This part carries one end of a tilting head on a bench-mounted welding positioner and stands on a 40 mm wide steel foot whose top is 44 mm above the bench. With y measured from the tilt axis and z from the bench, it takes a bearing boss at y 0, z 298 (spigot 42 mm, four M5 screws on a 54 mm circle), two M8 tie-rod screws at y -83 and 28, z 70, and three M6 cap screws, with their heads on the inner face, for a control box's studs at (26, 117), (-76, 117) and (26, 247). It carries 510 N downward at the axis and must take a sideways knock of 150 N there without visible bending; the inner face must stay flat, because the tilting head turns 6 mm from it, with 0.4 mm of end play each way, and 1,000 are needed a year.

The downward load is small; the sideways knock decides the shape. A flat 3 mm sheet, 161 mm wide at the foot and 254 mm high to the axis, would bend about 11 mm under 150 N.

I fold a 23 mm flange along the front and rear edges. That raises the second moment of area from about 360 to some 17,000 mm⁴, and the bend falls to a fraction of a millimetre. Both flanges point outward, so the inner face stays flat and the flanges stand over the foot, where they can be welded.

S235 sheet, laser cut and folded, welds readily and needs no tool of its own. The front edge slopes, so the plate is widest at the foot, where the bending is greatest. The rear flange ends at z 278 with a relief above it, so that the bend does not tear the web. The spigot hole is 42.4 mm, and the screw holes are plain clearance holes in the flat web.

The three stud screws are M6 button-head cap screws, with heads 3.3 mm high. At (26, 247) an ordinary cap head would stand 6 mm in from the inner face, so the tilting head would pass it with no gap and run 0.4 mm into it when the end play is taken up; the button head leaves at least 2.3 mm. The model below has only the clearance holes for the screws, which are 6.6 mm for either head.

The model, in build123d:

```python
"""Right upright."""

from math import cos, radians, sin
from build123d import *

CLEAR = {3: 3.4, 4: 4.5, 5: 5.5, 6: 6.6, 8: 9, 10: 11}
FOOT = 40
PAD_T = 4
FOOT_TOP = PAD_T + FOOT
SIDE_T = 3
SIDE_FLANGE = 23
SIDE_TOP = 345
SIDE_CORNER = 35
SIDE_TOE, SIDE_BROW, SIDE_REAR, REAR_FLANGE_TOP = -113, -63, 54, 278
PIVOT_Z = 298
RODS = [(-83, 70), (28, 70)]
STUD_Y = 26
STUD_Z = 117
STUD_DY = 102
STUD_DZ = 130
STUDS = [(STUD_Y, STUD_Z), (STUD_Y - STUD_DY, STUD_Z), (STUD_Y, STUD_Z + STUD_DZ)]
BOSS_SPIGOT = 42
BOSS_CIRCLE = 54
CUT = Mode.SUBTRACT


def polar(r, angle):
    return r * cos(radians(angle)), r * sin(radians(angle))


def circle_of(d, count, start=0):
    return [polar(d / 2, start + 360 * k / count) for k in range(count)]


def outline(points):
    """A polygon; a third number rounds that corner."""
    with BuildSketch(mode=Mode.PRIVATE) as sketch:
        Polygon(*[p[:2] for p in points], align=None)
        for x, y, r in (p for p in points if len(p) == 3):
            fillet(sketch.vertices().sort_by_distance((x, y, 0))[0], r)
    return sketch.sketch


def prism(shape, z0, z1, at=((0, 0),), on=Plane.XY, mode=Mode.ADD):
    with BuildSketch(on.offset(z0)) as sketch:
        with Locations(*at):
            add(outline(shape) if isinstance(shape, list) else shape)
    extrude(sketch.sketch, z1 - z0, dir=on.z_dir, mode=mode)


def boss(d, z0, z1, at=((0, 0),), on=Plane.XY, mode=Mode.ADD):
    prism(Face(Wire.make_circle(d / 2)), z0, z1, at, on, mode)


def hole(d, z0, z1, at=((0, 0),), on=Plane.XY):
    boss(d, z0, z1, at, on, CUT)


def flange(start, end, rise, height, t):
    """A flange bent toward rise from the web's edge, which has the web on its left."""
    edge = Vector(end) - Vector(start)
    across = Plane(end, x_dir=edge.cross(Vector(rise)), z_dir=-edge)
    with BuildSketch(across) as section:
        with BuildLine():
            RadiusArc((0, 0), (2 * t, 2 * t), -2 * t)
            Polyline((2 * t, 2 * t), (2 * t, height), (t, height), (t, 2 * t))
            RadiusArc((t, 2 * t), (0, t), t)
            Line((0, t), (0, 0))
        make_face()
    extrude(section.sketch, edge.length, dir=across.z_dir)


BOSS_SCREWS = circle_of(BOSS_CIRCLE, 4, 45)
m6_holes = STUDS  # for button heads, as a plain cap head would foul the tilting head

bend = SIDE_REAR - 2 * SIDE_T
with BuildPart() as side:
    flange((0, SIDE_BROW, SIDE_TOP), (0, SIDE_TOE, FOOT_TOP), (1, 0, 0), SIDE_FLANGE, SIDE_T)
    flange((0, bend, FOOT_TOP), (0, bend, REAR_FLANGE_TOP), (1, 0, 0), SIDE_FLANGE, SIDE_T)
    fillet(side.edges().group_by(Axis.X)[-1].filter_by(lambda e: e.length < 2 * SIDE_T and e.center().Z > PIVOT_Z / 2), 10)
    # A relief above the rear flange
    relief = [(bend - 3, REAR_FLANGE_TOP, 1.5), (bend - 3, REAR_FLANGE_TOP + 4, 1.5), (SIDE_REAR, REAR_FLANGE_TOP + 4)]
    prism([(SIDE_TOE, FOOT_TOP), (bend, FOOT_TOP), (bend, REAR_FLANGE_TOP), *relief, (SIDE_REAR, SIDE_TOP, SIDE_CORNER), (SIDE_BROW, SIDE_TOP)],
          0, SIDE_T, on=Plane.YZ)
    hole(BOSS_SPIGOT + 0.4, 0, SIDE_T, [(0, PIVOT_Z)], Plane.YZ)
    hole(CLEAR[5], 0, SIDE_T, [(y, PIVOT_Z + z) for y, z in BOSS_SCREWS], Plane.YZ)
    hole(CLEAR[8], 0, SIDE_T, RODS, Plane.YZ)
    hole(CLEAR[6], 0, SIDE_T, m6_holes, Plane.YZ)

result = side.part
```
